This part is the last joint of a robot finger: it pivots in a fork and carries the fingertip cover. We need 400 a year, for dry indoor use.

Take the pivot as datum, z toward the tip, y toward the palm. The fork is 6.8 mm wide, with its floor at z -5.6 and its cheeks rounded 5.3 mm about the pivot. The 2 mm pivot pin runs in two flanged bushes, 2.97 mm outside, 1.5 long, with flanges 0.25 thick.

A flat link, 1.52 thick with an eye of 2 mm radius, bends the joint by about 65 degrees. It turns on a 2 mm pin at y -3.6, z -3, and comes from y 4, z -25.5 when the finger is straight.

The cover's base is 14.3 mm across and sits at z 14.2. Its socket is 9.4 mm wide and 6.4 deep, with a flat 3.9 mm from the axis.

A push of 20 N toward the back acts at z 22.

The push makes 20 x 22 = 440 N mm, and the link's lever is about 4.4 mm, so the link's pin carries 100 N. That is 100 / (2 x 4.4) = 11 MPa in the tongue, and 6061 is ample.

I turn the band, the 9 mm spigot and the heel in one piece, then mill the lower end down to a tongue 6.1 mm wide. With the two bush flanges that leaves 0.1 mm to each cheek. The band starts at z 6.2, 0.9 mm above the cheeks, so it passes them throughout the bend.

A 20 mm disc saw cuts the link's slot, 1.7 mm wide, and clears the link's eye by 0.4 mm. The tongue keeps 2.1 mm round the bush seat and 1.2 mm round the link's pin, which is pressed into a 1.98 mm hole.

The spigot is 6 mm long, with a 0.8 mm flat that sets the cover's direction, and is bored out to 6 mm to save weight.

CAD program (FreeCAD, mm):

```python
"""Tip knuckle."""

import math
import FreeCAD as App
import Part
from FreeCAD import Vector

PIN_TIGHT = 1.98
PIN_FREE = 2.03
BUSH = dict(bore=PIN_FREE, seat=3, fit=-0.03, length=1.5, flange=4.4, rim=0.25)  # bonded in pairs on a pin, so that the bores keep their size and line
SIDE_GAP = 0.35  # between a tongue and each cheek of its fork; the bush's flange leaves 0.1 of it
LINK_EYE = 2
LINK_SLOT = 1.7
CORNER = 2.1
LEAD_IN = 0.3
TIP_PIN = (-3.6, -3)
SECOND_FORK = 6.8
TIP_LEAN = 1.7
FINGER_TIP = dict(radius=7.15, band=(6.2, 14.2), heel=(7.4, -3.8), fork=SECOND_FORK, pin=TIP_PIN, slot=LINK_SLOT, saw=(3.5, -5.7, 20), spigot=9, length=18.6, pad=(0, 0, TIP_LEAN))  # pad: its turn and tilt from +y, and the plane that it stands above
TIP_SPIGOT_L, TIP_FLAT, TIP_FLOOR, TIP_EAR = 6, 0.8, 1.5, 3.6

X = Vector(1, 0, 0)
Z = Vector(0, 0, 1)


def belt(*circles):
    """The face inside a band wrapped anticlockwise round circles (y, z, r); r < 0 is an inside corner, 0 a sharp one."""
    spans = []
    for (y0, z0, r0), (y1, z1, r1) in zip(circles, circles[1:] + circles[:1]):
        out = math.atan2(z1 - z0, y1 - y0) - math.acos((r0 - r1) / math.hypot(y1 - y0, z1 - z0))
        way = Vector(0, math.cos(out), math.sin(out))
        spans.append((Vector(0, y0, z0) + way * r0, Vector(0, y1, z1) + way * r1, way))
    edges = []
    for (a, b, way), (c, _, next_way), (y, z, r) in zip(spans, spans[1:] + spans[:1], circles[1:] + circles[:1]):
        edges.append(Part.LineSegment(a, b).toShape())
        if r:
            middle = Vector(0, y, z) + (way + next_way).normalize() * r
            edges.append(Part.Arc(b, middle, c).toShape())
    return Part.Face(Part.Wire(edges))


def box(xs, ys, zs):
    return Part.makeBox(xs[1] - xs[0], ys[1] - ys[0], zs[1] - zs[0], Vector(xs[0], ys[0], zs[0]))


def hole(at, way, d, depth=60):
    return Part.makeCylinder(d / 2, depth, at, way)


def sink(at, way, d):
    """A 90 degree cone, d across at a point of the surface."""
    return Part.makeCone(d / 2 + 0.1, 0, d / 2 + 0.1, at - way * 0.1, way)


def cross_hole(at, way, d, width, lead=LEAD_IN):
    """A reamed hole through a width about a point, with a lead-in at each mouth."""
    tools = [hole(at - way * 15, way, d, 30)]
    for side in (way, way * -1):
        tools.append(sink(at - side * (width / 2), side, d + 2 * lead))
    return tools


def tongue(blank, width, under, slot, saw, pin):
    """Cuts a turned blank down to a slotted tongue, with seats for two bushes and a hole for the link's pin."""
    for side in (-1, 1):
        blank = blank.cut(box(sorted((side * width / 2, side * 12)), (-12, 12), (-12, under)))
    blank = blank.cut(hole(Vector(-slot / 2, saw[0], saw[1]), X, saw[2] / 2 * 2, slot))
    for tool in cross_hole(Vector(0, 0, 0), X, BUSH["seat"], width):
        blank = blank.cut(tool)
    return blank.cut(hole(Vector(12, *pin), X * -1, PIN_TIGHT))


def tip_outline(size):
    under, (heel_r, heel_z) = size["band"][0], size["heel"]
    return belt((-12, heel_z, 0), (-heel_r, heel_z, 0), (*size["pin"], LINK_EYE + 0.2), (0, 0, TIP_EAR), (TIP_EAR + CORNER, under - CORNER, -CORNER), (12, under, 0), (12, 25, 0), (-12, 25, 0))


def tip_profile(size):
    r, spigot, (under, top), (heel_r, heel_z) = size["radius"], size["spigot"] / 2, size["band"], size["heel"]
    corners = [(0, -5.5), (heel_r - 0.8, -5.5), (heel_r - 0.8, heel_z - 0.2), (heel_r, heel_z + 0.8), (r, under - 3), (r, top), (spigot, top), (spigot, top + TIP_SPIGOT_L - 0.4), (spigot - 0.4, top + TIP_SPIGOT_L), (0, top + TIP_SPIGOT_L)]
    points = [Vector(x, 0, z) for x, z in corners]
    return Part.Face(Part.makePolygon(points + points[:1]))


size = FINGER_TIP

knuckle = tip_profile(size).revolve(Vector(0, 0, 0), Z, 360)
knuckle = knuckle.common(tip_outline(size).translated(X * -12).extrude(X * 24))
knuckle = tongue(knuckle, size["fork"] - 2 * SIDE_GAP, size["band"][0], size["slot"], size["saw"], size["pin"])
knuckle = knuckle.cut(box((size["spigot"] / 2 - TIP_FLAT, 12), (-12, 12), (size["band"][1], 30)))  # clocks the tip
knuckle = knuckle.cut(hole(Vector(0, 0, size["band"][0] + TIP_FLOOR), Z, size["spigot"] - 3))

result = knuckle.removeSplitter()
Part.show(result)
```
